- Seals the connector box at the back of a robot arm against the steel plate that it is screwed to, to IP65 in coolant spray.
- Datum: the centre of the box's raised land, in the plane where land and plate touch, metal to metal.
- The land is the tops of four screw bosses, one at each side and one at each end, within an outline of 81 × 151 mm with 3 mm corners. Round it the box's rim lies 1 mm lower. The rim's opening reaches 41.3 mm to each side of the datum, 76.9 mm above it and 76.3 mm below, and its outer edge is 91 mm wide and reaches at least 80.5 mm above and below the datum, with 7 mm corners.
- All screws are inside the land.
- The box comes off now and then for service.
- Yearly need: 1,500.

The land fixes the gap at 1 mm, whatever the screws' torque, so I only choose how much to fill it. Closed-cell foam 1.5 mm thick is squeezed by a third. That closes the joint without pushing the plate away, and the foam takes up the roughness of paint.

The ring is 83 × 154 mm inside and 90 × 161 mm outside, so it is 3.5 mm wide. Inside, it leaves 1 mm to the land at the sides and 1.5 mm at top and bottom, so that it drops over easily and has room to spread. Outside, it ends close to the rim's edge. The corners are 3 mm inside and 6 mm outside.

A steel-rule die cuts it in one stroke from sheet. One closed ring has no butt joint to leak.

The part in CadQuery (millimetres):

```python
"""Box gasket. Its face on the box's rim is z = 0, 1 mm from the brief's datum plane; Z points to the steel plate, and Y up."""

import cadquery as cq

GASKET = 1.5
GASKET_WIDTH = 3.5


def panel(width, height, radius, thickness):
    return cq.Workplane("XY").rect(width, height).extrude(thickness).edges("|Z").fillet(radius)


HOOD_LAND = (81, 151, 3)  # the screw bosses stand proud of the rim, which takes the gasket

width = HOOD_LAND[0] + 2
height = HOOD_LAND[1] + 3
corner = HOOD_LAND[2]

result = panel(width + 2 * GASKET_WIDTH, height + 2 * GASKET_WIDTH, 6, GASKET).cut(panel(width, height, corner, GASKET))
```
